A telescopic chair leg is held at its length by a sprung button in the inner strut that enters one of five windows in the outer tube. You are designing the button. Distances are from the strut's axis, toward the window.

- Windows: 16.4 mm square with 3 mm corners. The tube's wall begins at 14.2 mm, and its outer frame lies between about 18.2 and 19.2 mm.
- Pocket in the strut: 16.4 mm wide, from 8.2 mm below the window's middle to 11.2 mm above it, 3 mm corners. It is open at 14.2 mm, with its floor 11.2 mm beyond the axis, and narrows by 0.6 degrees a side.
- Spring: 10 mm outside, standing on that floor, 22.9 mm long at rest; 10 to 17 N.
- Load: 1,470 N along the leg, on about 49 mm² of the window's upper edge.
- Pressed by a fingertip, it must let the strut slide, and it must never leave the tube.
- 40,000 are needed each year.

1,470 N on 49 mm² is 30 MPa, which glass-filled nylon carries, so the button can be moulded in PA6-GF30 and needs no metal.

The nose is 16 mm square, 0.2 mm free a side, and its crown stands 19.2 mm from the axis, about level with the window's frame. A stroke of 5.2 mm brings the crown to 14.0 mm, just below the tube's wall, so the strut is free to slide. The body is 20.2 mm deep and ends 5.2 mm above the pocket's floor, which makes the floor the stop.

Above the nose the body is 3 mm longer. This lip lies under the tube's wall and keeps the button in. Its shoulder is also the mould's parting line.

The body is a shell with 2.5 mm walls and the same 0.6 degrees of draft as the pocket, so it stays guided along its depth. The thick nose is cored with four small pockets, which leave a cross for the spring to stand on.

The model, in CadQuery:

```python
"""Height button. The origin lies on the strut's axis, level with the window's middle; the window is toward -y, and z runs up the leg."""

import cadquery as cq

DRAFT = 1
RIB_DRAFT = 0.6
PLAY = 0.2  # a side, between mouldings that slide
STRUT_R = 14
BUTTON, BUTTON_R, BUTTON_LIP, BUTTON_WALL, BUTTON_CROWN = 16, 3, 3, 2.5, 24
BUTTON_STROKE, POCKET_FLOOR = 5.2, 11.2
BUTTON_ROOF = BUTTON_WALL - STRUT_R - PLAY


def oblong(width, height, radius):
    """A rectangle with rounded corners."""
    return cq.Sketch().rect(width, height).vertices().fillet(radius)


def at_y(y, z=0):
    """The plane at y, with x across and z up."""
    return cq.Workplane("XZ", origin=(0, y, z))


half, shoulder, skirt = BUTTON / 2, -STRUT_R - PLAY, POCKET_FLOOR - BUTTON_STROKE
inner = half - BUTTON_WALL

crown = cq.Workplane("XY", origin=(0, shoulder - BUTTON_STROKE + PLAY + BUTTON_CROWN, 0)).cylinder(
    2 * BUTTON, BUTTON_CROWN
)
nose = (
    at_y(shoulder)
    .placeSketch(oblong(BUTTON, BUTTON, BUTTON_R))
    .extrude(BUTTON_STROKE + 1, taper=DRAFT)
    .intersect(crown)
    .faces("<Y")
    .edges()
    .fillet(0.8)
)

# the body, whose lip lies under the tube's wall
body = (
    at_y(shoulder, BUTTON_LIP / 2)
    .placeSketch(oblong(2 * half, 2 * half + BUTTON_LIP, BUTTON_R))
    .extrude(shoulder - skirt, taper=RIB_DRAFT)
)
pocket = (
    at_y(skirt, BUTTON_LIP / 2)
    .placeSketch(oblong(2 * inner, 2 * inner + BUTTON_LIP, 1.5))
    .extrude(skirt - BUTTON_ROOF, taper=RIB_DRAFT)
)

# the nose is cored round a cross, on which the spring stands
core_outlines = (
    cq.Sketch()
    .rarray(inner + 0.4, inner + 0.4, 2, 2)
    .rect(inner - 1.2, inner - 1.2)
    .reset()
    .vertices()
    .fillet(1.4)
)
cores = at_y(BUTTON_ROOF).placeSketch(core_outlines).extrude(BUTTON_STROKE - 1, taper=DRAFT)

result = nose.union(body).cut(pocket).cut(cores)
```
